Second reduction gear of a hobby servo, made 200,000 times a year. It turns on a fixed 1.5 mm steel pin that stands on a hood over the motor. Take z from the top of the hood's pin boss, where the gear rests; sizes in mm. The hood is ø7.0 and ends at z -2.0; the boss on it is ø3.6. Motor screw heads beside it reach z -3.9. Both mates share an axis 9.0 away. Below, a nylon pinion drives this gear at 5.1:1: 10 teeth, module 0.3, 25°, shift +0.3, ø3.76, z -3.8 to -0.9, backlash 0.06. It stands on a ø15.66 wheel, which turns under this gear with its top at z -3.8. Above, this gear drives a glass-filled wheel at 3.5:1: 28 teeth, module 0.5, 25°, shift -0.54, ø14.8, z 3.9 to 7.0, backlash 0.05. Between them turns a ø7.76 pinion. The case leaves a radius of 8.0, and its upper boss is at z 7.2. Stall torque: 0.055 N m.

The driving pinion lies beside the hood, below the level where this gear rests. A flat wheel could not reach down to it, so the gear is a bell: a drum with a 7.6 mm bore drops over the hood with 0.3 mm of clearance and carries the 51-tooth wheel round its lower rim.

The drum is 9.4 mm outside, which leaves 0.4 mm to the 7.76 mm pinion beside it and a wall of 0.9 mm. Its roof rests on the pin boss.

The 8-tooth pinion on top passes 55 / 2.0 = 27.5 N. With so few teeth it needs the positive shift of 0.43, which thickens its roots; 0.7 mm of acetal remains between root and bore. Acetal slides well on both the steel pin and the nylon mates.

The bore runs 7.0 mm along the pin with 0.05 mm of play, which keeps the wide wheel from tilting. Three gate wells sit in the underside, between bell and teeth.

The model, in build123d:

```python
"""Gear 2. Here z = 0 is its underside, 3.3 mm below the top of the hood's pin boss; FLOOR_Z, HOOD_TOP_Z and the gears' _Z are heights in the servo."""

import functools
import math
from collections import namedtuple
from build123d import *

PIN_CENTRES = 9.0
DRAFT = 1.0
EDGE_R = 0.2
INNER_R = 0.4
LEAD_IN = 0.3
FLOOR_Z = 23.2
HOOD_TOP_Z = 28.4
PIN_D = 1.5
PIN_RUN = 0.05
Stage = namedtuple("Stage", "module angle pinion wheel centres shift backlash pinion_d wheel_d")
STAGE_2 = Stage(0.3, 25, 10, 51, PIN_CENTRES, 0.3, 0.06, 3.76, 15.46)
STAGE_3 = Stage(0.5, 25, 8, 28, PIN_CENTRES, 0.43, 0.05, 5.32, 14.8)
TIP_CLEARANCE = 0.25                                # in modules
FLOOR_GAP = 0.4
GEAR_GAP = 0.5
GEAR_1_FACE, GEAR_2_FACE, OUTPUT_FACE, GEAR_3_FACE = 1.0, 1.9, 4.3, 3.1     # the wheels, from the floor up
GEAR_1_Z = FLOOR_Z + FLOOR_GAP
GEAR_2_Z = GEAR_1_Z + GEAR_1_FACE + GEAR_GAP
GEAR_3_Z = OUTPUT_Z = GEAR_2_Z + GEAR_2_FACE + GEAR_GAP
GEAR_3_H = OUTPUT_FACE + GEAR_GAP + GEAR_3_FACE
GEAR_2_H = GEAR_3_Z + GEAR_3_H - GEAR_2_Z
DRUM_D, DRUM_BORE, DRUM_H = 9.4, 7.6, 4.6           # gear 2's bell
GATES, WELL_D, WELL_DEPTH = 3, 1.6, 0.3             # wells keep the scars of the pin gates under the running faces
GEAR_2_GATE_R = 5.1
UP = (Align.CENTER, Align.CENTER, Align.MIN)


def level(z):
    return Plane.XY.offset(z)


def polar(r, angle):
    return r * math.cos(angle), r * math.sin(angle)


def disc(z, d, *places):
    with BuildSketch(level(z)) as plan:
        with Locations(*(places or [(0, 0)])):
            Circle(d / 2)
    return plan.sketch


def involute(angle):
    return math.tan(angle) - angle


def teeth(z, stage, count, shift, tip_d, mate_d, turn):
    """An involute spur gear's outline, with a tooth on +x before it is turned by turn pitches."""
    module, alpha, pitch = stage.module, math.radians(stage.angle), 2 * math.pi / count
    base = module * count / 2 * math.cos(alpha)
    tip, root = tip_d / 2, stage.centres - mate_d / 2 - TIP_CLEARANCE * module
    half = lambda r: (math.pi / 2 + 2 * shift * math.tan(alpha)) / count + involute(alpha) - involute(math.acos(min(base / r, 1)))
    foot = root + 0.2 * module                      # the rounded root runs into the flank here
    start = max(base, foot)
    radii = [start + (tip - start) * (k / 4) ** 1.5 for k in range(5)]
    flank = [(r, half(r)) for r in radii]
    if base > foot:
        flank = [(foot, half(base)), *flank[1:]]
    with BuildSketch(level(z)) as plan:
        with BuildLine():
            for k in range(count):
                mid = (k + turn) * pitch
                rise, fall = [polar(r, mid - a) for r, a in flank], [polar(r, mid + a) for r, a in flank]
                Spline(rise)
                ThreePointArc(rise[-1], polar(tip, mid), fall[-1])
                Spline(fall[::-1])
                ThreePointArc(fall[0], polar(root, mid + pitch / 2), polar(foot, mid + pitch - flank[0][1]))
        make_face()
    return plan.sketch


def wheel(z, stage):
    """Its shift is what leaves the stage's backlash at the stage's centres."""
    alpha, both = math.radians(stage.angle), stage.pinion + stage.wheel
    working = math.acos(stage.module * both / 2 * math.cos(alpha) / stage.centres)
    shifts = both * (involute(working) - involute(alpha) - stage.backlash / (2 * stage.centres)) / (2 * math.tan(alpha))
    return teeth(z, stage, stage.wheel, shifts - stage.shift, stage.wheel_d, stage.pinion_d, 0)


def pinion(z, stage, turn):
    return teeth(z, stage, stage.pinion, stage.shift, stage.pinion_d, stage.wheel_d, turn)


def gate_places(r):
    return [polar(r, math.pi + 2 * math.pi * k / GATES) for k in range(GATES)]


def gate_wells(z, way, r):
    """The wells of a ring of pin gates, sunk from the face at z up (way 1) or down (-1)."""
    return drafted(disc(z, WELL_D, *gate_places(r)), way * WELL_DEPTH, 30)


def lead_in(x, y, z, d, way, size=LEAD_IN):
    """The chamfer at the mouth of a hole of diameter d, which runs from z up (way 1) or down (-1)."""
    with BuildPart() as cone:
        with Locations(Location((x, y, z), (0 if way > 0 else 180, 0, 0))):
            Cone(d / 2 + size, d / 2 - 0.05, size + 0.05, align=UP)
    return cone.part


def drafted(plan, height, angle=DRAFT):
    """A level plan drawn up (or down) by height, with sides that lean in by angle."""
    solids = []
    for face in plan.faces():
        with BuildPart() as prism:
            extrude(face, height, dir=(0, 0, 1))
            draft(prism.faces().filter_by(Plane.XY, reverse=True), Plane(face.center(), z_dir=(0, 0, height)), angle)
        solids.append(prism.part)
    return solids


def crowned(plan, height, angle=DRAFT, r=EDGE_R):
    """A drafted pad, or pocket, whose far edge is rounded."""
    with BuildPart() as pad:
        add(drafted(plan, height, angle))
        fillet(pad.faces().sort_by(Axis.Z)[-1 if height > 0 else 0].edges(), r)
    return pad.part


def rim(builder, z, d):
    """The round edges of diameter d at the height z."""
    return [e for e in builder.edges().filter_by(GeomType.CIRCLE) if abs(e.arc_center.Z - z) < 0.01 and abs(2 * e.radius - d) < 0.05]


@functools.cache
def make_gear_2():
    bell = HOOD_TOP_Z - GEAR_2_Z                    # its roof rests on the hood's boss
    with BuildPart() as gear:
        extrude(wheel(0, STAGE_2), GEAR_2_FACE)
        add(crowned(disc(GEAR_2_FACE, DRUM_D), DRUM_H - GEAR_2_FACE, r=2 * INNER_R))
        fillet(rim(gear, GEAR_2_FACE, DRUM_D), INNER_R)
        extrude(pinion(DRUM_H, STAGE_3, 0.5), GEAR_2_H - DRUM_H)
        add(crowned(disc(0, DRUM_BORE), bell, r=INNER_R), mode=Mode.SUBTRACT)
        Cylinder((PIN_D + PIN_RUN) / 2, GEAR_2_H, align=UP, mode=Mode.SUBTRACT)
        add(lead_in(0, 0, bell, PIN_D + PIN_RUN, 1), mode=Mode.SUBTRACT)
        add(gate_wells(0, 1, GEAR_2_GATE_R), mode=Mode.SUBTRACT)
    return gear.part


result = make_gear_2()
```
